On each of the rover's two suspension arms stands a post, and a link pushes its top to keep the body level. Your part is the post's foot. It sits on a 50 x 48 mm pad, the top of a PETG spacer 37 mm high, held by M4 cap screws from above at ±19 and ±18 mm, which run through the spacer into the arm. Heights count from that pad.

A steel rod of 9.95 mm stands in the middle with its lower end at 26 mm; an M6 thread in that end takes a screw from below. A 42 mm cap closes the part at 60 mm. It has a 25.95 mm spigot, 3 mm deep, and four M3 screws on a 34 mm circle, and it guides the rod a second time. The link pushes fore and aft at 149 mm: up to 134 N standing, and allow 400 N for jolts. Outdoors, two a year.

A rod pushed sideways wants two guides far apart. One is the cap; the other is a 10 mm bore, 10 mm long, just above the rod's seat. At 400 N they take about 1.6 and 1.2 kN, and the lower bore sees 12 MPa, which 6061 bears easily.

Between them I open the bore to 26 mm. That saves weight, takes the cap's spigot, and leaves an 8 mm wall for the M3 threads.

The body is 42 mm round, so the M4 heads clear it by 1.7 mm. Its 50 x 48 x 10 mm flange covers the pad. The jolt tips the post with 60 N m at the pad, and with 74 N m at the foot of the spacer, 37 mm lower, where the screws enter the arm. That pulls the two far screws with under 0.9 kN each.

The M6 head sinks into a 7 mm counterbore, so the foot lies flat. With a rectangular flange and a round body, it is milled from one block.

CAD program (CadQuery, mm):

```python
"""Post cylinder."""

import cadquery as cq

PITCH = {2: 0.4, 2.5: 0.45, 3: 0.5, 4: 0.7, 5: 0.8, 6: 1.0, 8: 1.25, 10: 1.5, 12: 1.75}  # ISO metric coarse
CLEAR = {2: 2.4, 2.5: 2.9, 3: 3.4, 4: 4.5, 5: 5.5, 6: 6.6, 8: 9.0}  # ISO 273 medium
LEAD_IN = 0.5
PAD_W = 50
SPACER_D = 48
POST_SCREWS = [(x, y) for x in (-19, 19) for y in (-18, 18)]
POST_FLANGE_T = 10
POST_D = 42
POST_H = 60
POST_BORE = 26
POST_FLOOR = 36
POST_PCD = 34
ROD_D = 10
ROD_FOOT = 26
ROD_SCREW_Z = 7


def tapped(body, d, depth):
    """Blind threads in the top face, drilled three pitches deeper."""
    for dia, deep in ((d, depth), (d - PITCH[d], depth + 3 * PITCH[d])):
        body = (
            body.faces(">Z").workplane(origin=(0, 0, POST_H))
            .polarArray(POST_PCD / 2, -20, 360, 4)
            .hole(dia, deep)
        )
    return body


post = (
    cq.Workplane("XY")
    .rect(PAD_W, SPACER_D)
    .extrude(POST_FLANGE_T)
    .edges("|Z").fillet(1.5)
    .union(cq.Workplane("XY").circle(POST_D / 2).extrude(POST_H))
)
post = (
    post.faces(">Z").workplane(origin=(0, 0, POST_H))
    .hole(POST_BORE, POST_H - POST_FLOOR)
    .faces(">Z").edges(cq.selectors.RadiusNthSelector(0)).chamfer(LEAD_IN)
)
post = (
    post.faces(">Z").workplane(offset=POST_FLOOR - POST_H, origin=(0, 0, POST_H))
    .hole(ROD_D, POST_FLOOR - ROD_FOOT)
    .faces(cq.selectors.NearestToPointSelector((0, 0, POST_FLOOR)))
    .edges(cq.selectors.RadiusNthSelector(0)).chamfer(LEAD_IN)
)
post = (
    post.faces("<Z").workplane(origin=(0, 0, 0))
    .cboreHole(CLEAR[6], 11, ROD_SCREW_Z, ROD_FOOT)
    .faces("<Z").workplane(origin=(0, 0, 0))
    .pushPoints(POST_SCREWS)
    .hole(CLEAR[4], POST_FLANGE_T)
)

result = tapped(post, 3, 8)
```
